Two red 3 mm lamps, 8 mm to each side of a toy robot's centre line and 3 mm above its ear axis, must shine through one window that hides them when they are off. The window lies in a recess of about 37.4 × 21.8 mm in a helmet of about 24 mm radius, between a floor 1.9 mm below the surface and a frame whose back is 0.9 mm below it and whose opening is about 33 × 18 mm. The frame's 1.2 mm pegs pass at (±9, 11) and (±9.5, −5.9) from the ear axis; fingers will press on the window, and 100,000 are needed yearly.

Polycarbonate is clear, tough under a finger and easily tinted. A dark red tint passes the red lamps and hides what lies behind when they are off.

The rim is 1 mm thick and fills the space between floor and frame, so the lens is trapped all round. The middle rises through the frame's opening to 0.2 mm below the helmet's surface, with 0.1 mm clearance at the sides. That makes it 1.7 mm thick where fingers press, and the step centres it in the frame.

The pegs pass close to the edge: a closed hole at the upper ones would leave only about 0.4 mm of rim. The lens therefore has open notches, 1.4 mm wide. Parting line and gate lie on the rim, where the frame covers them.

CAD program (OpenSCAD, mm):

```openscad
/* Lens. */

$fn = 96;

FAR = 30;  // past the outside of any half shell
NEAR = 5;  // inside the back of the lens
GAP = 0.1;  // round a fitted plate
PLAY = 0.2;  // running clearance between mouldings
HELMET = [[4, -22.8], [10.8, -22], [16.3, -19.8], [20.1, -16.4], [22.2, -11.6], [23.7, -5], [24.1, 1], [23.3, 7], [21.4, 12.6], [16.9, 18.9], [11.1, 22.4], [2, 24.3]];  // radius, height
HELMET_BAND = [4, 8];  // first and last spans of the curve that the visor reaches
VISOR = [[0, 13.7, 75], [15.3, 11.1, 1.2], [18.7, 6.5, 0.8], [14.9, -4.7, 1.2], [4.3, -8.8, 0.8], [0, -6.4, 0.5]];  // x, y, corner radius
VISOR_OPENING = [[0, 12.4, 62], [14.2, 9.3, 0.6], [16.7, 6, 0.6], [13.4, -3.3, 0.6], [4.8, -6.8, 0.4], [0, -1.4, 2.4]];
LENS_FACE = -0.2;
FRAME_BACK = -0.9;
LENS_BACK = -1.9;
FRAME_PEGS = [[9, 11], [-9, 11], [9.5, -5.9], [-9.5, -5.9]];
PEG_D = 1.2;
ARC_STEPS = 16;  // facets in each rounded corner
SPAN_STEPS = 6;  // facets between two points of the helmet's curve

function unit(v) = v / norm(v);

// A symmetric outline from its right half.
function whole(half) = concat(half, [
    for (i = [len(half) - 1 : -1 : 0])
        if (half[i][0] > 0) [-half[i][0], half[i][1], half[i][2]]
]);

// The arc that rounds corner b, between a and c.
function corner_arc(a, b, c, r) =
    let (
        u = unit(b - a),
        v = unit(c - b),
        turn = atan2(u[0] * v[1] - u[1] * v[0], u * v),
        start = b - u * r * tan(abs(turn) / 2),
        spoke = sign(turn) * r * [u[1], -u[0]],
        centre = start - spoke
    )
    [for (i = [0 : ARC_STEPS])
        let (t = turn * i / ARC_STEPS)
        centre + [spoke[0] * cos(t) - spoke[1] * sin(t), spoke[0] * sin(t) + spoke[1] * cos(t)]];

// A face through points (x, y, corner radius).
module outline(points) {
    n = len(points);
    xy = [for (p = points) [p[0], p[1]]];
    polygon([
        for (i = [0 : n - 1])
            each corner_arc(xy[(i + n - 1) % n], xy[i], xy[(i + 1) % n], points[i][2])
    ]);
}

// A slot's face, with its end centres at a and b.
module slot(a, b, width) {
    hull()
        for (p = [a, b])
            translate(p) circle(d = width);
}

// Cubic spline through points, spaced by chord length.
function chords(p) = [for (i = [0 : len(p) - 2]) norm(p[i + 1] - p[i])];

// Slope at the end of a cubic through the four end points.
function end_slope(h0, h1, h2, d0, d1, d2) =
    let (
        s0 = (d1 - d0) / (h0 + h1),
        s1 = (d2 - d1) / (h1 + h2)
    )
    d0 - h0 * s0 + h0 * (h0 + h1) * (s1 - s0) / (h0 + h1 + h2);

// Slopes that make the curvature continuous, by repeated relaxation.
function relax(h, d, m, rounds = 40) =
    rounds == 0 ? m :
    relax(h, d, [
        for (i = [0 : len(m) - 1])
            i == 0 || i == len(m) - 1 ? m[i] :
            (3 * (h[i] * d[i - 1] + h[i - 1] * d[i]) - h[i] * m[i - 1] - h[i - 1] * m[i + 1])
                / (2 * (h[i - 1] + h[i]))
    ], rounds - 1);

function slopes(p) =
    let (
        h = chords(p),
        n = len(h),
        d = [for (i = [0 : n - 1]) (p[i + 1] - p[i]) / h[i]],
        first = end_slope(h[0], h[1], h[2], d[0], d[1], d[2]),
        last = end_slope(h[n - 1], h[n - 2], h[n - 3], d[n - 1], d[n - 2], d[n - 3])
    )
    relax(h, d, [for (i = [0 : n]) i == 0 ? first : i == n ? last : d[i]]);

function spline_point(a, b, ma, mb, h, u) =
    a * (1 + 2 * u) * pow(1 - u, 2) + b * u * u * (3 - 2 * u)
    + h * (ma * u * pow(1 - u, 2) - mb * u * u * (1 - u));

function spline(p, from, to) =
    let (h = chords(p), m = slopes(p))
    [for (i = [from : to], k = [0 : SPAN_STEPS])
        if (k > 0 || i == from)
            spline_point(p[i], p[i + 1], m[i], m[i + 1], h[i], k / SPAN_STEPS)];

// Half of the helmet's plain body, over the height of the visor.
module helmet(grow = 0) {
    m = slopes(HELMET);
    points = [
        for (i = [0 : len(HELMET) - 1])
            HELMET[i] + grow * unit([m[i][1], -m[i][0]])
    ];
    curve = spline(points, HELMET_BAND[0], HELMET_BAND[1]);
    rotate([-90, 0, 0])
        rotate_extrude(angle = -180, $fn = 180)
            polygon(concat([[0, curve[0][1]]], curve, [[0, curve[len(curve) - 1][1]]]));
}

// A square-edged plate: the outline, up to the surface of the helmet's body.
module plate(level) {
    intersection() {
        helmet(level);
        translate([0, 0, NEAR])
            linear_extrude(FAR - NEAR)
                children();
    }
}

module lens() {
    difference() {
        union() {
            plate(FRAME_BACK)
                difference() {
                    outline(whole(VISOR));
                    for (p = FRAME_PEGS)  // notches for the pegs of the frame
                        slot(p, p + [0, 3 * sign(p[1])], PEG_D + PLAY);
                }
            plate(LENS_FACE)
                offset(delta = -GAP)
                    outline(whole(VISOR_OPENING));
        }
        helmet(LENS_BACK);
    }
}

lens();
```
